- Purpose: closes the rear of a robot's shoulder barrel and carries the second bearing of the fork that turns round it.
- All z from the drive's rear face, outward.
- Drive: 58 mm across, with four M3 threads on a 52 mm circle, right through its 4.5 mm rear wall. The motor turns 1.9 mm behind that wall.
- On that face sits a 45 mm circuit board with plugs. One lead reaches it from the side. Another leaves along the axis and coils as the joint turns.
- Barrel: 58.2 mm bore with a 0.3 mm chamfer at its mouth, ends at z = 11.
- Fork ear: turns past z = 11.5.
- Bearing: 35 x 44 x 5 mm, from z = 11.5 to 16.5. Its inner ring stands still.
- Radial load up to 600 N, when the arm is pushed sideways.
- Make 200 a year.

The bearing must run true to the drive, so the cap is turned: its 58.1 mm rim, which fits the barrel with 0.05 mm a side, and its 35 mm bearing stub share one axis. Material is 6061.

The rim is 11 mm high and ends flush with the barrel. Inside, a 46 mm recess clears the board and leaves 9.5 mm for board and plugs under a 1.5 mm floor. A notch 19.3 mm wide, milled through the rim, lets the side lead in.

The stub is hollow with a 32 mm bore, so the other lead can coil on the axis. That leaves a 1.5 mm wall, which is enough because the load acts only 3 mm from the floor: 600 N x 3 mm = 1.8 N m. A small shoulder, 0.5 mm high, stops the inner ring at z = 11.5.

Four countersunk M3 x 16 screws pass through the rim into the drive, their heads below the moving ear. They reach 5 mm in, through the drive's wall and 1.4 mm short of the motor, so longer ones must not be used. Their 6.7 mm countersinks nick the rim's edge by 0.3 mm, and the barrel's chamfer makes room for the heads there.

The part in CadQuery (millimetres):

```python
"""Idler cap L. Closes a barrel behind the driver, and carries the fork's second bearing."""

import cadquery as cq

CLEAR = {2: 2.2, 2.5: 2.7, 3: 3.2, 4: 4.3, 5: 5.5, 8: 9}
SUNK_HEAD = 2.24  # times the thread, ISO 10642
LEAD_IN = 0.3


class Drive:
    """One size of joint. Along its own axis z = 0 is the front mounting face, and +z points to the output.
    The cap is drawn from the drive's rear face instead, with +z outward, away from the output."""

    def __init__(self, od, length, bolt_circle, screw, hub, board, flange, half, idler):
        self.od = od
        self.length = length
        self.bolt_circle = bolt_circle
        self.screw = screw
        self.hub = hub  # bore of the crossed roller bearing
        self.board = board
        self.flange = flange  # wall of the link that the cartridge is screwed to
        self.half = half  # half the barrel's length
        self.idler = idler  # bore, outside, width

    @property
    def cap_h(self):
        return 2 * self.half - self.flange - self.length


LARGE = Drive(od=58, length=50, bolt_circle=52, screw=3, hub=35, board=45, flange=3, half=32, idler=(35, 44, 5))
GAP = 0.5  # between links that turn against each other
CAP_FLOOR = 1.5


def top(z):
    return cq.Workplane("XY", origin=(0, 0, z))


def idler_stub(s, z):
    """The stub that carries an idler bearing against a shoulder; solid here, and bored afterwards."""
    shoulder = top(z).circle(s.idler[0] / 2 + 1.2).extrude(GAP)
    return shoulder.union(top(z).circle(s.idler[0] / 2).extrude(GAP + s.idler[2]))


s = LARGE
inside = s.cap_h - CAP_FLOOR

cap = (
    cq.Workplane("XY")
    .circle((s.od + 0.1) / 2)
    .extrude(s.cap_h)
    .faces("<Z")
    .edges()
    .chamfer(LEAD_IN)
    .cut(cq.Workplane("XY").circle((s.board + 1) / 2).extrude(inside))
    .cut(cq.Workplane("XY").box(s.od, s.od / 3, inside, centered=(False, True, False)))
)

result = (
    cap.union(idler_stub(s, s.cap_h))
    .copyWorkplane(top(s.cap_h + GAP + s.idler[2]))
    .hole(s.hub - 3)
    .faces(">Z")
    .edges()
    .chamfer(LEAD_IN)
    .copyWorkplane(top(s.cap_h))
    .polarArray(s.bolt_circle / 2, 45, 360, 4)
    .cskHole(CLEAR[s.screw], SUNK_HEAD * s.screw, 90)
)
```
